An outdoor panel needs 60,000 doors a year that keep driving rain out without a gasket, and that drop 24 mm before they swing left to rest on the house wall. From the centre line, the box's outer back face and its underside, the box is 362 mm wide with its front edge 126.5 forward; a hood's underside is 887.5 up, its lip hangs to 866.5 with its inner face 130 forward, and its side skirts hang to 852 behind 98. Hinge leaves sit outside the left edge with their pin at x -187.5, 101.5 forward; a 42 mm wide latch tongue at x 46, its top level with the box's underside, carries the door's weight and a 100 N pull, 150 N in all, and two 12 × 1.5 mm tabs at x -10 and 140, 119.5 to 121 forward, reach 8 below the box to hold the door's foot.

The door is a shallow tray of 1.5 mm galvanised sheet, 368 mm wide and 892.3 high, stamped, folded on three sides and powder coated.

- **Rain:** its 16 mm side flanges lap the box walls by 13.5 mm, with 1.5 mm of play. The top has no flange and stands 19.8 mm up behind the hood's lip, with 1.2 mm left above it.
- **Hinge corner:** a notch 10 mm wide starts 874.5 mm up. With the door dropped, it passes 1.5 mm under the hood's skirt. When shut, the notch still ends 8 mm above the lip's lower edge, so it stays covered.
- **Latch slot:** 45 mm wide for the 42 mm tongue. Its upper edge rests on the tongue at about 150 / (41 × 1.5) = 2.4 MPa.
- **Keeper slots:** 16 × 3.3 mm in the bottom flange. They leave 0.4 mm for the door to be pulled out, and 1.4 mm the other way, because the skin can be pushed 1 mm back to the box.

The part in OpenSCAD (millimetres):

```openscad
// Door: x from the middle of the box, z up from the box's underside,
// y backward from the door's outer face, which is 129 forward of the box's back.

$fn = 96;

T = 1.5;  // steel sheet, and its inside bend radius
BEND = 2 * T;
RELIEF = BEND + 0.5;  // at a folded corner
BOX_D = 126.5;
BOX_H = 887.5;
LAP = 16;  // depth of the flanges, from the outer face
SKIRT = 37;
DOOR_W = 368;
DOOR_Y = -129;
DOOR_Z = -6;
LIFT = 1.2;
DROP = 24;
DOOR_NOTCH = 10;  // behind the lip; the open door passes under the skirt and comes to rest on the wall
DOOR_DIMPLE = [-177, 602];
LATCH_X = 46;
SLOT_W = 45;
KEEPER_XS = [-10, 140];
KEEPER_Y = -121;
KEEPER_W = 12;
KEEPER_PLAY = 0.4;
DIMPLE_D = 4;
DIMPLE_H = 0.5;
eps = 0.01;

// A box between two values on each axis.
module block(x, y, z) {
    translate([x[0], y[0], z[0]])
        cube([x[1] - x[0], y[1] - y[0], z[1] - z[0]]);
}

function direction(a, b) = (b - a) / norm(b - a);

// One face of a folded sheet, s outside its centre line; square bends, all to the left.
function face(points, r, s) = let (n = len(points) - 1) [
    points[0] - s * direction(points[1], points[2]),
    for (i = [1 : n - 1])
        let (
            u = direction(points[i - 1], points[i]),
            v = direction(points[i], points[i + 1]),
            c = points[i] + r * (v - u)
        )
        for (k = [0 : $fn / 4])
            let (a = 360 * k / $fn)
            c + (r + s) * (u * sin(a) - v * cos(a)),
    points[n] + s * direction(points[n - 2], points[n - 1])
];

// Sheet folded along a centre line, extruded along z.
module folded(points, length, t = T) {
    outer = face(points, 1.5 * t, t / 2);
    inner = face(points, 1.5 * t, -t / 2);
    linear_extrude(length)
        polygon(concat(outer, [for (i = [len(inner) - 1 : -1 : 0]) inner[i]]));
}

// Places a dimple on the inside of the door, with z into the box.
module at_dimple() {
    translate([DOOR_DIMPLE[0], T, DOOR_DIMPLE[1]])
        rotate([-90, 0, 0])
            children();
}

x = DOOR_W / 2 - T / 2;
y = T / 2;
z = DOOR_Z + T / 2;

difference() {
    union() {
        translate([0, 0, DOOR_Z + RELIEF])
            folded([[-x, LAP], [-x, y], [x, y], [x, LAP]], BOX_H - LIFT - DOOR_Z - RELIEF);
        translate([RELIEF - DOOR_W / 2, 0, 0])
            rotate([90, 0, 90])
                folded([[y, LAP], [y, z], [LAP, z]], DOOR_W - 2 * RELIEF);
        for (u = [-x, x])
            translate([u, 0, 0])
                block([-T / 2, T / 2], [BEND + T, LAP], [DOOR_Z, 0]);
        at_dimple()
            translate([0, 0, -eps])
                cylinder(d = DIMPLE_D, h = DIMPLE_H + eps);
    }

    block([-DOOR_W / 2 - eps, DOOR_NOTCH - DOOR_W / 2], [-eps, LAP + eps], [BOX_H - SKIRT + DROP, BOX_H]);
    block([LATCH_X - SLOT_W / 2, LATCH_X + SLOT_W / 2], [-eps, 3 * T], [DOOR_Z - eps, 0]);

    // the keepers enter even with the door pushed hard against the box
    for (u = KEEPER_XS)
        translate([u, KEEPER_Y - DOOR_Y, 0])
            block([-KEEPER_W / 2 - 2, KEEPER_W / 2 + 2],
                  [DOOR_Y + T + BOX_D - KEEPER_PLAY, T + KEEPER_PLAY],
                  [DOOR_Z - eps, 0]);

    // a disc sheared part way through the sheet
    at_dimple()
        translate([0, 0, -T - eps])
            cylinder(d = DIMPLE_D, h = DIMPLE_H + eps);
}
```
